Each foot of a cargo drone joins a leg to a skid; both are 40 mm tubes with 2 mm walls. The datum is where their axes cross, 24 mm above the ground. The skid runs level through the foot. The leg leans 14.5° from square to it, toward the skid's middle, in a plane tilted 15° from vertical, and ends 30 mm from the datum.

A 6 mm spring pin, 50 mm long, holds the skid 40 mm outboard of the datum. The leg must come free by hand, without tools. In a 2 g landing the ground pushes up with 4.1 kN, and the leg tries to spread outward along the skid with 1.1 kN. It meets mud, gravel and wet grass. We need 96 a year, and one design should serve all four corners.

Two tubes crossing 14.5° off square make an awkward block to mill, so the foot is investment cast in A356, heat treated, and then bored.

The skid's sleeve is 120 mm long and 48 mm outside, so its underside is what stands on the ground. The leg's branch is 45 mm outside and reaches 112 mm from the datum, which gives 82 mm of socket. Both bores are 40.3 mm. Below the leg the bore narrows to 32 mm, and the tube stands on that ledge: 4.1 kN on its 239 mm² is about 17 MPa.

For release by hand, a 2 mm saw slit opens the branch on the side toward the skid's middle. Two ears there take an M6 thumbscrew, 92 mm from the datum along the leg's axis. A 6 mm cross hole takes the skid's pin. Apart from the screw's clearance and thread, the shape is the same on both sides of the plane through the two tubes, so one pattern fits every corner.

The thumbscrew alone does not free the leg. The pinned skid holds its two feet a fixed distance apart, but the legs lean toward each other, so to slide 82 mm off them the feet must spread by 2 × 82 × sin 14.5° = 41 mm, and a spring pin has to be driven out first. So the skid's designer is asked to replace the spring pin with a 6 mm quick-release pin with 50 mm of grip, which is drawn by hand, fits the same hole and spans the 48 mm sleeve. It goes in from the drone's outer side, where the hole slopes up and keeps the pin's button off the ground. With one pin drawn and both thumbscrews loose, that foot slides out along the skid, and both feet come off their legs.

The part in build123d (millimetres):

```python
"""Skid tee. The origin is where the tubes' axes cross; z is square to the skid in the plane of both tubes, so it leans 15 degrees from vertical."""

import math
from build123d import *

CLEAR = {4: 4.5, 5: 5.5, 6: 6.6, 8: 9}
SLIT = 2
LEG_D = 40
SPLAY = 15
FITTING_D, STUB_D, BOND, FITTING_BLEND, CORED_D = 48, 45, 0.3, 5, 32
TEE_HALF, TEE_BRANCH, TEE_SEAT, TEE_EAR_AT, TEE_EAR_R, TEE_EAR_HALF = 60, 112, 30, (33, 92), 10, 9
TEE_SAW_D, TEE_SAW_AT = 80, (55, 82)
CROSS_PIN_D, CROSS_PIN_L, SKID_PIN_X = 6, 50, -40  # quick-release pins, their length the grip; a worn skid comes out with its two pins
LEG_LEAN = math.degrees(math.atan(math.sqrt(2) * math.tan(math.radians(SPLAY))))  # the leg's lean from vertical
TEE_LEAN = math.degrees(math.asin(math.sin(math.radians(LEG_LEAN)) / math.sqrt(2)))
X = Vector(1, 0, 0)
Y = Vector(0, 1, 0)


def sin(degrees):
    return math.sin(math.radians(degrees))


def cos(degrees):
    return math.cos(math.radians(degrees))


def rod(d, start, way, length):
    return Solid.make_cylinder(d / 2, length, Plane(origin=start, z_dir=way))


def across(d, at, length):
    return rod(d, (at[0], -length / 2, at[1]), Y, length)


TEE_UP = Vector(sin(TEE_LEAN), 0, cos(TEE_LEAN))
TEE_OUT = Y.cross(TEE_UP)
TEE_KNOB = TEE_OUT * TEE_EAR_AT[0] + TEE_UP * TEE_EAR_AT[1]
LEG_SEAT = LEG_D + BOND


def junctions(part):
    """Where the branches of a fitting run into each other."""
    return [e for e in part.edges() if e.geom_type not in (GeomType.LINE, GeomType.CIRCLE)]


def tee_body():
    """The tee as cast, without its bores; x runs along the skid toward its middle."""
    with BuildPart() as body:
        add(rod(FITTING_D, (-TEE_HALF, 0, 0), X, 2 * TEE_HALF))
        add(rod(STUB_D, (0, 0, 0), TEE_UP, TEE_BRANCH))
        fillet(junctions(body.part), FITTING_BLEND)
        with BuildSketch(Plane(origin=TEE_UP * TEE_EAR_AT[1], x_dir=TEE_OUT, z_dir=Y)):
            with Locations((TEE_EAR_AT[0] / 2, 0)):
                SlotCenterToCenter(TEE_EAR_AT[0], 2 * TEE_EAR_R)
        extrude(amount=TEE_EAR_HALF, both=True)
    return body.part


def tee_cores():
    return [(rod(LEG_SEAT, TEE_UP * TEE_SEAT, TEE_UP, 2 * TEE_BRANCH) + rod(CORED_D, (0, 0, 0), TEE_UP, 2 * TEE_BRANCH), TEE_UP), (rod(LEG_SEAT, (-3 * TEE_HALF, 0, 0), X, 6 * TEE_HALF), X)]


with BuildPart() as tee:
    add(tee_body())
    add([core for core, _ in tee_cores()], mode=Mode.SUBTRACT)
    with BuildSketch(Plane(origin=TEE_OUT * TEE_SAW_AT[0] + TEE_UP * TEE_SAW_AT[1], x_dir=TEE_UP, z_dir=Y)):  # the slit, as the saw leaves it
        with Locations((TEE_BRANCH / 2, 0)):
            SlotCenterToCenter(TEE_BRANCH, TEE_SAW_D)
    extrude(amount=SLIT / 2, both=True, mode=Mode.SUBTRACT)
    add([rod(CLEAR[6], TEE_KNOB, Y, LEG_D), rod(6, TEE_KNOB, -Y, LEG_D), across(CROSS_PIN_D, (SKID_PIN_X, 0), CROSS_PIN_L)], mode=Mode.SUBTRACT)

result = tee.part
```
